Filled cartons leave a packing machine upright on a narrow belt, and a rail on each side keeps them in line. Design the rail; the same part should serve both sides.

- Datum: the belt's top, its centreline and the axis of its first roller. The second roller is 680 mm on, and the track ends 704 mm from the first.
- Cartons: 50 mm across the belt, 25 mm along it, 90 mm high, up to 0.5 kg.
- The track's side plates stand 40 to 50 mm from the centreline, with tops 2 mm above the belt. They have M5 threads at 45 mm, 60 and 640 mm along.
- The rails pass a guard opening 66 mm wide. Below 8 mm above the belt it is 144 mm wide.
- The gap must be adjustable by hand.
- Wiped down every shift; 80 a year.

An angle folded from 2 mm 304 sheet does this in one piece: the upright guides, and the foot lies on the track's side plate. Laser and press brake need no tooling of their own at this volume.

The foot points outward. Its top is only 4 mm above the belt, so it passes through the low, wide part of the guard opening, and just the upright has to go through the 66 mm gap. In the middle setting the uprights stand 27 mm from the centreline, which gives a 50 mm carton 2 mm on each side.

Two slots across the foot, 5.5 mm wide with 6 mm of travel, take thumb screws in the track's threads. They move each rail 3 mm either way. At the widest setting the upright's back stands 27 + 3 + 2 = 32 mm from the centreline, and the M5 screw's play in the slot lets it go 0.25 mm further, so it stops 0.75 mm short of the guard, whose opening ends at 33 mm. With 8 mm of travel the back would stand right at that edge, and the play would take it 0.25 mm into the guard.

The rail is 700 mm long, almost the whole track. Its upright is 28 mm high and guides the lowest third of the carton. Both sides use the same part, turned end for end. A hand wipes past both ends every shift, and could cut itself on square corners or a laser's burr. The four free corners of upright and foot are therefore rounded to 5 mm, which the laser does in the flat sheet, and all edges are deburred before folding.

The model, in OpenSCAD:

```openscad
/*
Outfeed guide.

x = 0 is the middle of its length, 350 mm on from the first roller's axis; y = 0 is the face
toward the cartons, and y points outward; z = 0 is the foot's underside, 2 mm above the belt.
*/

$fn = 96;

TRACK_INNER = 40;
TRACK_SIDE_T = 10;
BED_T = 2;
OUTFEED_GUIDE = [700, 31, 28];
OUTFEED_GUIDE_IN = 27;
OUTFEED_KNOBS = [60, 640];
CLEAR_5 = 5.5;

OUTFEED_SLOT_Y = TRACK_INNER + TRACK_SIDE_T / 2 - OUTFEED_GUIDE_IN;
SLOT_TRAVEL = 6;
CORNER_R = 5;

length = OUTFEED_GUIDE[0];
foot = OUTFEED_GUIDE[1];
h = OUTFEED_GUIDE[2];
eps = 0.1;

// A rectangle with only the corner at the origin rounded.
module heel(a, b, r) {
    hull() {
        translate([r, r]) circle(r);
        translate([r, 0]) square([a - r, b]);
        translate([0, r]) square([a, b - r]);
    }
}

// A folded L, its heel at the origin.
module angle_section(a, b, t, r) {
    difference() {
        heel(a, b, r + t);
        translate([t, t]) heel(a, b, r);
    }
}

// The outline of one leg, its two free corners rounded.
module leg_outline(width) {
    hull() {
        translate([-length / 2, -eps]) square([length, eps]);
        for (side = [-1, 1])
            translate([side * (length / 2 - CORNER_R), width - CORNER_R]) circle(CORNER_R);
    }
}

module slot(travel, d) {
    hull()
        for (y = [-travel / 2, travel / 2])
            translate([0, y]) circle(d = d);
}

difference() {
    // a hand wipes past the free corners; all edges are deburred too
    intersection() {
        rotate([90, 0, 90])
            linear_extrude(length, center = true)
                angle_section(foot, h, BED_T, BED_T);
        linear_extrude(2 * h + 2, center = true)
            leg_outline(foot);
        rotate([90, 0, 0])
            linear_extrude(2 * foot + 2, center = true)
                leg_outline(h);
    }

    // its travel keeps the upright clear of the guard
    for (x = OUTFEED_KNOBS)
        translate([x - length / 2, OUTFEED_SLOT_Y, -eps])
            linear_extrude(BED_T + 2 * eps)
                slot(SLOT_TRAVEL, CLEAR_5);
}
```
